An underwater vehicle has an upper and a lower rudder that must turn together by ±25°. Their shafts stop short of the centre, because the elevators' yoke crosses there. Join the two shafts and give the steering link something to push.

Datum is the point where the rudder axis crosses the hull's axis. Above and below it, shaft ends of 11.97 mm reach from 80 to 137.7 mm, with M5 threads at 87 and 99 mm that face forward. Bush flanges begin at 137.5 mm. The elevators' yoke stays behind the datum, so this part must pass in front, in every position. There is room for 60 mm ahead.

The link's ball centre is 105 mm below and 45 mm ahead. The ball is 9 mm wide, has a 5 mm spacer under it and takes an M6 screw from above.

A push on one fin can put 14.5 N·m on the part. It is wet, and the plastic bushes insulate it, so it needs its own 30 mm zinc disc with an M5 screw. Quantity: 4 a year.

A straight bar would hit the elevators' yoke, so this one bows forward. Its middle lies 10 to 26 mm ahead of the axis and is 20 mm thick. At 25° its nearest corner is still 10 cos 25° − 10 sin 25° = 4.8 mm ahead of the datum.

I mill it from 6061-T6 flat bar, with bores, bow and tiller in one piece. Each end has a reamed 12 mm bore, 57.7 mm deep, and two 5.5 mm holes from the front for the shaft's screws. The ends stop at 137.2 mm, which leaves 0.3 mm to the bush flanges.

The tiller is 12 mm thick. Its upper face is 105 + 4.5 + 5 = 114.5 mm below the datum, where the spacer ends, and it is threaded M6 at 45 mm. A twist of 14.5 N·m puts 322 N there. At the tiller's root, 33 mm away, that makes 13 MPa.

A blind M5 thread on one flat side takes the zinc disc.

The model, in build123d:

```python
"""Rudder yoke. The origin is the datum; X points down, Y aft and Z to port.

STARBOARD, PORT, DOWN and AFT only name +X, -X, -Y and +Z here, not the vehicle's own directions.
"""

import functools
from typing import NamedTuple
from build123d import *

STARBOARD = (1, 0, 0)
PORT = (-1, 0, 0)
DOWN = (0, -1, 0)
AFT = (0, 0, 1)
PITCH = {3: 0.5, 4: 0.7, 5: 0.8, 6: 1, 8: 1.25, 10: 1.5, 12: 1.5, 16: 1.5, 24: 1.5}  # M12 and over are fine threads
TAP_DRILL = {3: 2.5, 4: 3.3, 5: 4.2, 6: 5, 8: 6.8, 10: 8.5, 12: 10.5, 16: 14.5, 24: 22.5}
CLEAR = {3: 3.4, 4: 4.5, 5: 5.5, 6: 6.6, 8: 9, 10: 11}
DRILL_POINT = 0.3  # length of a 118 degree point, in diameters


def facing(point, way, x_dir=None):
    """A place at the point, with its Z along the way."""
    return Location(Plane(point, x_dir=x_dir or (AFT if abs(way[0]) > 0.5 else STARBOARD), z_dir=way))


class Holes(NamedTuple):
    """Like holes. Each runs from its place along -Z; kind is drill, ream or tap."""

    places: list
    d: float
    depth: float
    kind: str = "drill"
    blind: bool = False
    counterbore: tuple = ()
    countersink: float = 0

    @property
    def drilled(self):
        """Diameter and depth of the drill: it goes deeper than a blind thread or reamer."""
        if self.kind == "tap":
            return TAP_DRILL[self.d], self.depth + 3 * PITCH[self.d] * self.blind
        if self.kind == "ream":
            return round(self.d - (0.5 if self.d > 13 else 0.1 if self.blind else 0.2), 1), self.depth + 1 * self.blind
        return self.d, self.depth


def section(points, plane=Plane.XZ):
    """A face through the points; a third number is the radius of the arc that ends at that point."""
    edges = []
    for a, b in zip(points, points[1:] + points[:1]):
        edges += (RadiusArc(a[:2], b[:2], b[2]) if len(b) > 2 else Line(a[:2], b)).edges()
    return plane * Face(Wire(edges))


def hole_room(holes):
    d, depth = holes.drilled
    outline = [(holes.d / 2, holes.depth)]
    if holes.blind:
        outline += [(d / 2, holes.depth), (d / 2, depth)] * (depth > holes.depth) + [(0, depth + DRILL_POINT * d)]
    else:
        outline += [(0, holes.depth)]
    mouth = [(holes.d / 2, 0)]
    if holes.counterbore:
        wide, deep = holes.counterbore
        mouth = [(wide / 2, 0), (wide / 2, deep), (holes.d / 2, deep)]
    if holes.countersink:
        mouth = [(holes.countersink / 2, 0), (holes.d / 2, (holes.countersink - holes.d) / 2)]
    return Solid.revolve(section([(r, -z) for r, z in [(0, 0), *mouth, *outline]]), 360, Axis.Z)


def drilled(table):
    """What the holes of a table take out of a piece."""
    return [place * room for holes in table for room in [hole_room(holes)] for place in holes.places]


DISC_SEAT_R = 168.5
HOUSING_BOSS = 30
TILLER = 45
LINK_LINE = 105
SPINDLE_D = 12
BUSH_FLANGE = 1
END_PLAY = 0.3
STOCK_INNER_R, STOCK_SCREWS = 80, (87, 99)
YOKE_END = DISC_SEAT_R - HOUSING_BOSS - BUSH_FLANGE - END_PLAY
STOCK_SPINDLE = YOKE_END + 0.5 - STOCK_INNER_R
YOKE_THICK, YOKE_HUB, YOKE_BOW, YOKE_BAR = 20, 12, 18, 8
YOKE_BOWS, YOKE_ANODE_XY = (-1, 1), (-55, 8)  # the rudder's bows forward, the elevator's aft
BALL_WIDTH, BALL_SPACER, TILLER_THICK = 9, 5, 12
TILLER_FACE = LINK_LINE + BALL_WIDTH / 2 + BALL_SPACER
YOKE_HOLES = [
    Holes([facing((YOKE_END, 0, 0), STARBOARD), facing((-YOKE_END, 0, 0), PORT)], SPINDLE_D, STOCK_SPINDLE, "ream", blind=True),
    Holes([facing((x * r, -YOKE_HUB, 0), DOWN) for x in (-1, 1) for r in STOCK_SCREWS], CLEAR[5], YOKE_HUB),
    Holes([facing((TILLER_FACE + TILLER_THICK, -TILLER, 0), STARBOARD)], 6, TILLER_THICK, "tap"),
]


def yoke_anode_seat(bow):
    return Holes([Pos(YOKE_ANODE_XY[0], bow * YOKE_ANODE_XY[1], YOKE_THICK / 2)], 5, 12, "tap", blind=True)


def yoke_outline(bow):
    """bow is 1 for the yoke that bows aft, -1 for the one that bows forward."""
    outer = [(YOKE_END, YOKE_HUB), (72, YOKE_HUB), (42, YOKE_BOW + YOKE_BAR)]
    inner = [(34, YOKE_BOW - YOKE_BAR), (66, -YOKE_HUB), (YOKE_END, -YOKE_HUB)]
    both = lambda half: half + [(-x, y) for x, y in half[::-1]]
    with BuildSketch() as outline:
        Polygon(*[(x, bow * y) for x, y in both(outer) + both(inner[::-1])[::-1]][::bow], align=None)
        with Locations((TILLER_FACE, 0)):
            Rectangle(TILLER_THICK, TILLER + 9, align=(Align.MIN, Align.MAX))
        fillet([v for v in outline.vertices() if abs(v.X) < 75], 12)
        fillet([v for v in outline.vertices() if TILLER_FACE - 1 < v.X < YOKE_END - 1 and v.Y > -TILLER], 6)
    return outline.sketch


def yoke(bow):
    with BuildPart() as bar:
        extrude(yoke_outline(bow), YOKE_THICK / 2, both=True)
        add(drilled([*YOKE_HOLES, yoke_anode_seat(bow)]), mode=Mode.SUBTRACT)
    return bar.part


@functools.cache
def make_rudder_yoke():
    return yoke(YOKE_BOWS[0])


result = make_rudder_yoke()
```
